A servo turns this crank through 69° to raise a drone's leg, and with the leg down the crank must hold a hard landing without the servo, when two links push on its knee pin with 455 N at 14° to the arm. Measured along its axis from the links' mid-plane, it runs in a front bush of 18.05 mm bore, flange face at 10.5 mm, and a rear bush of 5.05 mm bore, flange face at 9.4 mm on the other side; the servo's disc horn lies at 15 mm in front, with two M2.5 threads 13 mm apart and a centre screw 5.6 mm across that stands 1.6 mm proud. The knee pin, 4.96 mm thick, lies 28 mm below the axis between links 19 mm apart, and a fixed block offers a stop face 3 mm inboard of the axis, from 15 to 23 mm above it (600 cranks a year).

The landing turns the crank with 455 x sin 14° x 28 mm = 3.1 N m. A tail opposite the arm takes this on the block, with about 205 N at 15 mm from the axis. The tail is 6 mm wide, so its flank meets the stop face when the arm hangs plumb.

I mill it from 6061-T6. Barrel, outline and reamed knee come from one set-up, which keeps the pin parallel to the barrel; the rear journal follows in soft jaws.

The barrel is 17.96 mm and the journal 4.96 mm, for a running fit. Their shoulders leave 0.15 mm of end play at each flange. The web is only 4 mm thick, but the knee's boss is 18.5 mm long, to guide the pin between the links. A 6 mm recess, 2 mm deep, clears the horn's centre screw.

The model, in CadQuery:

```python
"""Gear crank. Runs in two bushes, which bear a landing; the servo's horn is screwed to the barrel's end, and only turns it.
The knee pin runs in the long boss. A standing leg presses the tail on the fixed block.
The crank's axis is z, from the links' mid-plane toward the servo; x runs along the arm, which is down when the leg is down."""

import math
import cadquery as cq

CLEAR = {2: 2.2, 2.5: 2.7, 3: 3.2}  # clearance drills
PLATE = 2
GAP = 24
POST_D = 5  # nominal diameter of the rear journal
CRANK, CRANK_TAIL = 28, (21, 6)  # legs down, the crank hangs plumb, past centre by the link's lean
LEG_SOCKET_T = 18.5
LUG_R = 4.5
PIN_D = 5
RUN = 0.04
BUSH_FLANGE = (11, 2.6)
BARREL_D = 18
BARREL_FLANGE = (23, 1.5)
END_PLAY = 0.15
CRANK_HUB, CRANK_T, CRANK_STUB, JOURNAL_END = 21, 4, 8, 14.5
HORN_BOSS = (6, 2)
HORN_SCREWS = 13
SERVO_EARS = (54.5, 2.5)
HORN_TOP = 16.5
SERVO_STANDOFF = 15


def polar(r, angle):
    return r * math.cos(math.radians(angle)), r * math.sin(math.radians(angle))


def ring(d, count, first=0):
    return [polar(d / 2, first + 360 * k / count) for k in range(count)]


EAR_Y = GAP / 2 + PLATE + SERVO_STANDOFF + SERVO_EARS[1]  # the outer face of the servo's ears, before the leg's plane
HORN_Y = EAR_Y - HORN_TOP
CRANK_SHOULDERS = GAP / 2 - BARREL_FLANGE[1] - END_PLAY, BUSH_FLANGE[1] + END_PLAY - GAP / 2


def lathed(profile):
    """A round piece from its half section, (radius, z)."""
    return cq.Workplane("XZ").polyline(profile).close().revolve(360, (0, 0, 0), (0, 1, 0))


def hull_of(a, ra, b, rb):
    """Two circles and the tangents between them."""
    way = math.degrees(math.atan2(b[1] - a[1], b[0] - a[0]))
    side = math.degrees(math.acos((ra - rb) / math.dist(a, b)))

    def on(centre, r, angle):
        x, y = polar(r, way + angle)
        return centre[0] + x, centre[1] + y

    return (
        cq.Workplane("XY")
        .moveTo(*on(a, ra, side))
        .threePointArc(on(a, ra, 180), on(a, ra, -side))
        .lineTo(*on(b, rb, -side))
        .threePointArc(on(b, rb, 0), on(b, rb, side))
        .close()
    )


reach, width = CRANK_TAIL
barrel, journal = (BARREL_D - RUN) / 2, (POST_D - RUN) / 2
front, rear = CRANK_SHOULDERS

# the arm and its tail, with the corners between tail and hub rounded
tail = cq.Workplane("XY").center(-reach / 2, 0).slot2D(reach, width).extrude(CRANK_T / 2, both=True)
corner_x = -math.sqrt((CRANK_HUB / 2) ** 2 - (width / 2) ** 2)
arm = (
    hull_of((0, 0), CRANK_HUB / 2, (CRANK, 0), LUG_R)
    .extrude(CRANK_T / 2, both=True)
    .union(tail)
    .edges("|Z")
    .edges(cq.selectors.BoxSelector((corner_x - 0.5, -width, -CRANK_T), (corner_x + 0.5, width, CRANK_T)))
    .fillet(6.5)
)

# hub, barrel, stub and rear journal
shaft = lathed([
    (0, -JOURNAL_END),
    (journal - 0.3, -JOURNAL_END),
    (journal, 0.3 - JOURNAL_END),
    (journal, rear),
    (CRANK_STUB / 2, rear),
    (CRANK_STUB / 2, 0),
    (CRANK_HUB / 2, 0),
    (CRANK_HUB / 2, front),
    (barrel, front),
    (barrel, HORN_Y - 0.3),
    (barrel - 0.3, HORN_Y),
    (0, HORN_Y),
])

lug = cq.Workplane("XY").center(CRANK, 0).circle(LUG_R).extrude(LEG_SOCKET_T / 2, both=True)

crank = (
    arm.union(shaft)
    .union(lug)
    .copyWorkplane(cq.Workplane("XY", origin=(0, 0, HORN_Y)))
    .pushPoints([(CRANK, 0)])
    .hole(PIN_D)
    .pushPoints([(0, 0)])
    .hole(*HORN_BOSS)
    .pushPoints(ring(HORN_SCREWS, 2))
    .hole(CLEAR[2.5])
)

result = crank
```
